Each arm of our spraying drone starts in a hollow casting, and its inner end opens into the frame. Please close that end against spray and let three leads through.

The casting's end is a plain ring, 45 mm outside and 41.6 mm inside. The bore is as cast and widens slightly inward. Seen on the end, from the bore's centre, the leads run at (−7, −5), (7, −5) and (0, 7) mm. The first two are 4.3 mm thick, the third 3 mm. They arrive with plugs already fitted, and the largest plug is 21 mm wide.

The leads get tugged when the arm folds, so the seal must not be drawn into the bore. It is fitted by hand, last of all. Four per craft, 8,000 a year.

An as-cast bore is too rough and too variable for a hard plug, so this is a moulded EPDM one. A bead near its inner end is about 0.6 mm larger than the bore all round and does the sealing. Inside the bead the plug is hollowed to a skirt about 3 mm thick, which gives way as a thumb pushes it in.

A 44 mm flange, 1.5 mm thick, lands on the casting's end, so a pull on the leads can't draw the plug inward.

The three holes match the leads' diameters. No plug would pass through them, so a slit runs from each hole out to the rim, straight away from the plug's centre. The lead is laid in sideways. The slits are cut with a blade after moulding. They have no width, so their faces touch, and the program draws only the holes.

Moulded slits, 0.6 mm wide, would shut only at the bead, where the squeeze of the bore takes 4 mm off the girth and the three slits would need 1.8 mm. The 3 mm web round the leads isn't squeezed: half of it is the flange, outside the bore, and the other half is no larger than the bore. There such slits would stay 0.6 mm open and let spray in.

The part in OpenSCAD (millimetres):

```openscad
// Cable seal. Plugs the casting's inner end, and its bead is squeezed in the bore.
// The casting's end is z = 0, and z runs into the bore; the brief's (across, up) is (y, -x) here.

$fn = 180;

ROOT_R = 22.5;
CAST_WALL = 1.7;
// y, z and diameter of the plus, minus and signal leads in an arm
LEAD_WAYS = [[-7, -5], [7, -5], [0, 7]];
LEAD_SIZES = [4.3, 4.3, 3];

ARM_HOLES = [for (way = LEAD_WAYS) [-way[1], way[0]]];

r = ROOT_R - CAST_WALL;
bead = [[r + 0.05, 3], [r + 0.7, 3.2], [r + 0.7, 4.4], [r + 0.08, 5]];

// Holes as moulded. A blade then slits each one straight outward to the rim, for its lead to be laid in; the cuts have no width and are not drawn.
module lead_holes(ways, sizes) {
    for (i = [0 : len(ways) - 1])
        translate(ways[i])
            circle(d = sizes[i]);
}

difference() {
    rotate_extrude()
        polygon([
            [0, -1.5], [ROOT_R - 0.5, -1.5], [ROOT_R - 0.5, 0], [r, 0],
            each bead,
            [r + 0.1, 6], [r - 2.5, 6], [r - 3, 1.5], [0, 1.5]
        ]);
    linear_extrude(20, center = true)
        lead_holes(ARM_HOLES, LEAD_SIZES);
}
```
